Users teach a robot arm by hand and press buttons on its nose. Design the key that carries the finger's push through the nose to a switch inside, and springs back.

Datum is the flat outer face of the nose. One of the three keys sits where the nose is a cone instead: there the datum is a plane square to the key's axis, 0.9 mm under the surface at that axis. At the pocket's edge toward the arm the surface lies 1.8 mm above this plane, at its sides 0.3 mm above, and at the edge toward the tool 0.1 mm below it. The key's pocket is 15 mm across and 3 mm deep, and widens to 16.2 mm over its last 1.2 mm. From its floor a 6.5 mm hole leads inward on the same axis. The switch's plunger waits 23.1 mm behind the datum.

The key may stand 1 mm proud at most, so that it isn't pressed by accident. A finger in a glove must find it. Dust and splashed coolant must not pass, and the nose can't be opened to fit it: it goes in from outside, without tools. There are three in each arm, 1,200 a year.

One piece of moulded silicone can be button, spring and seal together, so nothing else has to be fitted.

The rim is 15.4 mm across in a 15 mm pocket. That squeeze seals it. Below, a barb of 16.2 mm snaps into the widened part of the pocket and keeps the key from being pulled out; its lower edge tapers, so that a thumb can push it in.

Inside the rim the top is a skin 1.2 mm thick, and a 6 mm stem hangs from its middle. The ring of skin between them, 3.3 mm wide, bends under the finger and lifts the stem again. The stem has 0.25 mm of air all round in its hole and tapers slightly, so it leaves the mould and doesn't rub.

It ends 22.5 mm behind the datum. The 0.6 mm left before the switch keeps a key at rest from pressing it. The crown stands 0.8 mm proud on the flat faces. On the cone it stands 0.9 mm proud toward the tool and 0.5 mm at the sides, is level with the surface in the middle and lies 1 mm deep toward the arm; there a glove has only the edge toward the tool and the sides to find it by.

CAD program (build123d, mm):

```python
"""Long button. Silicone key: its rim seals in the seat and catches in the groove, and its skin springs the stem back."""

from build123d import *

class Sizes:
    """A named set of sizes."""

    def __init__(self, **sizes):
        self.__dict__.update(sizes)


BUTTON = Sizes(z=88.5, d=15, proud=0.8)
KEY = Sizes(seat=3, skin=1.2, rim=1.3, squeeze=0.4, groove=16.2, barb=1.2, stem=6, gap=0.6, switch_shift=16)  # a button's inside; gap: to its switch
LONG_STEM = 22.5


def outline(points, plane):
    """A closed outline on a plane; a corner (x, y, r) is rounded by r."""
    with BuildSketch(plane) as shape:
        with BuildLine():
            Polyline(*[p[:2] for p in points], close=True)
        make_face()
        for x, y, *radius in points:
            if radius:
                fillet(shape.vertices().sort_by_distance((x, y, 0))[0], radius[0])
    return shape.sketch


def through_axis(plane):
    return Plane(plane.origin, x_dir=plane.x_dir, z_dir=-plane.y_dir)


def spin(points, plane=Plane.XY, mode=Mode.ADD):
    """Revolves the half section (r, z) about the plane's normal."""
    revolve(outline(points, through_axis(plane)), Axis(plane.origin, plane.z_dir), mode=mode)


length = LONG_STEM

r, barb, stem, under = (BUTTON.d + KEY.squeeze) / 2, KEY.groove / 2, KEY.stem / 2, BUTTON.proud - KEY.skin
floor, catch = -KEY.seat, KEY.barb - KEY.seat
with BuildPart() as button:
    spin([(0, BUTTON.proud), (r - 0.05, BUTTON.proud, 0.6), (r, catch), (barb, catch), (r - 0.3, floor), (r - KEY.rim, floor), (r - KEY.rim - 0.1, under),
          (stem, under), (stem - 0.3, -length), (0, -length)])

result = button.part
```
